Background: an exoskeleton's unpowered ankle. The block joins the shank's strut to a swinging foot bracket and houses two centring springs. Datum: ankle pin; up, outward, fore and aft.

- Strut: 27.9 wide, 15 thick, leaning 9° outward going up; its end is cut level 43.5 above the pin. M6 threads in both flanks at 49.8 up, 1.8 out, and 69.5 up, 4.9 out.
- Shank head: slides down over the strut. At the shortest setting its web, flat on the strut's outer face, ends 61.9 up, and its two cheeks beside the strut end 76.8 up at that face.
- Foot bracket: 8 thick over its bushes, on a 10 mm pin with a 13 x 1.5 head that must not touch the wearer. A foam pad, 3 thick, covers the block's inner face from 24 above the pin to its tip. It swings 15° each way and stops on a level face 14 above the pin.
- The bracket's tongue, 5 thick and up to 10 wide with a round end 12 across, ends between two plungers on a fore-and-aft line 32 above the pin. Plungers: 15 mm, with 17 mm rims that must rest 21 from the middle. M18 x 1 caps close both ends at 40.
- 1000 N on the foot, 51 inward of the pin's middle and up to 133 ahead.
- Sweat, dust; 80 a year.

Strut, pin and spring line must keep their places under 51 N m sideways, so I make them one piece, milled from 7075 and anodised.

Below, a clevis 8.3 wide takes the 8 mm bracket, and its floor is the stop. Each cheek is 6.65 thick and 58 wide at the root. If each bends alone under half the moment, that is 25,500 / 427 = 60 MPa. To keep both cheeks whole, the tongue gets its own slot, 8.1 wide, from the clevis's floor up into the spring bore. The cheeks taper to a rounded tip.

The barrel is 22 across and 80 long. Its bore is 15, opening to 17 at 21 from the middle: that step is the shoulder for each plunger's rim.

Above, two ears, 8 thick, straddle the strut. Their two pairs of screws, 20 apart along it, take the sideways moment as a couple. The pin's head sinks flush in a 13.5 mm recess on the wearer's side.

The part in build123d (millimetres):

```python
"""Ankle block. The origin is the middle of the ankle pin; X points down, Z outward, and Y runs fore and aft."""

from build123d import *

BOTH = (1, -1)
LEG_X = 213                       # middle plane of a thigh
SHANK = 380
ANKLE_X = 167
SHANK_TRAVEL = (-52.5, 22.5)
DRIVE_T = 60
POCKET_R = 5.5
TANG_W = 28
STRUT_LEAN = 9
STRUT_T = 15
STRUT_FOOT = (348, -17)
HEAD_END = -84
HEAD_W = 44
BARREL_X, BARREL_R, BARREL_L = -32, 11, 80
BARREL_BORE, RIM_BORE, SHOULDER_Y = 15, 17, 21              # each plunger's rim rests on a shoulder when the foot is square
BLOCK_T, BLOCK_W, BLOCK_SEAT, BLOCK_END, BLOCK_TIP_W = 21.6, 58, -43.5, 13, 12
BLOCK_SCREWS, EAR_TOP = (-18, -38), -44                     # along the strut; two pairs of screws take the foot's sideways moment as a couple
CLEVIS_W, CLEVIS_FLOOR = 8.3, 14
TONGUE_SLOT, TONGUE_SLOT_X = (26, 8.1), -26.5               # from the clevis's floor into the barrel, so that both cheeks stay whole
PIN_D = 10
PIN_HEAD = (13, 1.5)                                        # sunk flush on the wearer's side
CAP_D = 18
CAP_THREAD = 7
UP, DOWN = (0, 0, 1), (0, 0, -1)
FOOTED = (Align.CENTER, Align.CENTER, Align.MIN)


def facing(at, way):
    """A place at a point, with its z along a direction."""
    return Plane(origin=at, z_dir=way).location


def level(z):
    return Plane.XY.offset(z)


def field(x0, x1, y0, y1, radius=0, mode=Mode.ADD):
    """A rectangle between two corners, in the sketch at hand."""
    with Locations(((x0 + x1) / 2, (y0 + y1) / 2)):
        if radius:
            RectangleRounded(abs(x1 - x0), abs(y1 - y0), radius, mode=mode)
        else:
            Rectangle(abs(x1 - x0), abs(y1 - y0), mode=mode)


def slab(x0, x1, y0, y1, z0, z1, radius=0, mode=Mode.ADD):
    """A block or pocket with rounded upright corners, in the part at hand."""
    with BuildSketch(level(min(z0, z1))) as plan:
        field(x0, x1, y0, y1, radius)
    extrude(plan.sketch, abs(z1 - z0), mode=mode)


def figure(corners, plane=Plane.XY):
    """A closed outline through corners (u, v) or (u, v, radius)."""
    if sum(a[0] * b[1] - a[1] * b[0] for a, b in zip(corners, corners[1:] + corners[:1])) < 0:
        corners = corners[::-1]
    with BuildSketch(plane) as outline:
        Polygon(*[c[:2] for c in corners], align=None)
        for u, v, radius in (c for c in corners if len(c) == 3):
            fillet(outline.vertices().sort_by_distance((u, v, 0))[0], radius)
    return outline.sketch


def both_flanks(half):
    """The corners of an outline that is symmetric about X."""
    return half + [(c[0], -c[1], *c[2:]) for c in half[::-1]]


def holes(mouths, way, diameter, depth):
    with Locations(*[facing(at, way) for at in mouths]):
        Cylinder(diameter / 2, depth, align=FOOTED, mode=Mode.SUBTRACT)


def milled_corners(radius):
    """Rounds the outer corners of the sketch at hand; with a negative radius, its inner corners."""
    offset(amount=-radius)
    offset(amount=radius)


def seen(outline, reach=600):
    """All that lies behind and in front of an outline."""
    with BuildPart() as prism:
        extrude(outline, reach, both=True)
    return prism.part


INNER_FACE_X = LEG_X - DRIVE_T / 2
STRUT_PLACE = Pos(STRUT_FOOT[0], 0, STRUT_FOOT[1]) * Rot(0, STRUT_LEAN, 0)      # both from the knee's axis: X down, Z outward from the inner face of the knee's drive
ANKLE_PLACE = Pos(SHANK, 0, ANKLE_X - INNER_FACE_X)


def on_ankle(x, z):
    """A point along and across the strut, as (x, z) from the ankle pin."""
    spot = (ANKLE_PLACE.inverse() * STRUT_PLACE * Pos(x, 0, z)).position
    return (spot.X, spot.Z)


def block_plan(top, corner=()):
    return figure(both_flanks([(top, BLOCK_W / 2, *corner), (5 - CLEVIS_FLOOR, BLOCK_W / 2, 3), (BLOCK_END, BLOCK_TIP_W / 2, 12)]))


half, ear = BLOCK_T / 2, STRUT_T / 2 - 0.3
with BuildPart() as block:
    with BuildSketch(Plane.XZ):
        field(BARREL_X, BLOCK_END, -half, half)
        add(figure([on_ankle(0, ear), (*on_ankle(EAR_TOP, ear), 4), (*on_ankle(EAR_TOP, -ear), 4), on_ankle(BLOCK_SCREWS[1], -ear), on_ankle(0, 1 - half)]))
        add(figure([on_ankle(0, 0), on_ankle(0, half), on_ankle(HEAD_END - SHANK_TRAVEL[0] + 2, ear)]))
        with Locations((BARREL_X, 0)):
            Circle(BARREL_R)
        milled_corners(-POCKET_R)
    extrude(amount=HEAD_W / 2, both=True)
    slab(BARREL_X, BLOCK_END, -BLOCK_W / 2, BLOCK_W / 2, -half, half)
    add(seen(block_plan(-100)), mode=Mode.INTERSECT)
    with Locations((BARREL_X, 0, 0)):
        Cylinder(BARREL_R, BARREL_L, rotation=(90, 0, 0))
    holes([(BARREL_X, -BARREL_L / 2, 0)], (0, 1, 0), BARREL_BORE, BARREL_L)
    for way in BOTH:
        for diameter, depth in ((RIM_BORE, BARREL_L / 2 - SHOULDER_Y), (CAP_D, CAP_THREAD + 1)):
            holes([(BARREL_X, way * BARREL_L / 2, 0)], (0, -way, 0), diameter, depth)
    slab(-100, BLOCK_SEAT, -TANG_W / 2, TANG_W / 2, -20, 20, mode=Mode.SUBTRACT)
    slab(-CLEVIS_FLOOR, BLOCK_END + 1, -HEAD_W, HEAD_W, -CLEVIS_W / 2, CLEVIS_W / 2, mode=Mode.SUBTRACT)
    with BuildSketch(Plane.YZ):
        SlotOverall(*TONGUE_SLOT)
    extrude(amount=TONGUE_SLOT_X, mode=Mode.SUBTRACT)
    holes([(0, 0, half)], DOWN, PIN_D, BLOCK_T)
    holes([(0, 0, -half)], UP, PIN_HEAD[0] + 0.5, PIN_HEAD[1])
    holes([(x, -HEAD_W / 2, z) for x, z in (on_ankle(along, 0) for along in BLOCK_SCREWS)], (0, 1, 0), 6.1, HEAD_W)

result = block.part
```
